A folding arm with two rotors stands at each side of the tail of a one-person aircraft. This part carries the arm from the cage. Measure from the hinge face, inboard along the level arm axis.

- A hinge sleeve takes the outer end. Its socket is 50.5 mm square with a stop at 10 mm. Two upright M6 bolts cross it at 39.5 mm, 15.5 mm either side of the axis. Each runs in a 10 mm spacer that steps down to 8.8 mm and must stop on the far side.
- At 207 mm the axis meets that of a 50 mm square cross member in 6061, 15° out of line.
- A 30 x 40 mm tie meets the forward side at 82 mm, at 45°.

The arm's cables pass through from end to end. The rotors lift 920 N, 550 mm outboard of the hinge face. We need 40 a year, half for each side.

The socket fixes the outside and the cables want a hollow, so this is 50 x 50 mm box in 6061-T6, sawn, drilled and welded to the cross member.

The wall follows from the inner joint. There the bending is 920 N x 0.757 m = 697 N m. With 4 mm walls the section modulus is 10,460 mm³, which gives 67 MPa. Welded 6061 yields at about 110, and a 3 mm wall would see 84. Through the bolt holes it is about 75 MPa if the sleeve carries nothing.

The outer end is cut square to sit on the stop. The inner end is mitred at 7.5°, half the angle between the two tubes. The length on the centre line is 197 mm. The holes are 10.2 mm in one wall and 9 mm in the other, so the spacer's step stops on the far wall. Both cuts stand upright, so the same piece turned over serves the other side.

The model, in FreeCAD:

```python
"""Rear root, as it lies on the left side. x runs inboard from its outer end, which is 10 mm inboard of the hinge face; z is up."""

import math
import FreeCAD as App
import Part
from FreeCAD import Vector

TAIL_TUBE = (50, 50, 4)
ROTOR_X = 1090
REAR_SWEEP = 75
REACH = 550
SHOULDER = 10
SLEEVE_BOLT_X = 39.5
SLEEVE_BOLT_Y = 15.5
SPACER_D = 10
SPACER_STEP = 8.8
SPACER_HOLES = (SPACER_D + 0.2, SPACER_STEP + 0.2)  # in the near wall, and in the far one that the spacer's step stops on
TAIL_X = 894

REAR_HINGE_X = ROTOR_X - REACH * math.cos(math.radians(REAR_SWEEP))
length = (REAR_HINGE_X - TAIL_X) / math.cos(math.radians(REAR_SWEEP)) - SHOULDER

w, h, wall = TAIL_TUBE

# The mitre halves the corner where the tube meets the one from the other side.
mitre = w / 2 * math.tan(math.radians((90 - REAR_SWEEP) / 2))

outline = Part.makePolygon([
    Vector(0, -w / 2, -h / 2),
    Vector(length - mitre, -w / 2, -h / 2),
    Vector(length + mitre, w / 2, -h / 2),
    Vector(0, w / 2, -h / 2),
    Vector(0, -w / 2, -h / 2),
])
part = Part.Face(outline).extrude(Vector(0, 0, h))
part = part.cut(Part.makeBox(length + 100, w - 2 * wall, h - 2 * wall, Vector(-50, wall - w / 2, wall - h / 2)))

# Sleeve holes in the top and bottom walls
for z, d in zip((h / 2 - wall, -h / 2), SPACER_HOLES):
    for y in (-SLEEVE_BOLT_Y, SLEEVE_BOLT_Y):
        part = part.cut(Part.makeCylinder(d / 2, wall, Vector(SLEEVE_BOLT_X - SHOULDER, y, z)))

result = part
Part.show(result)
```
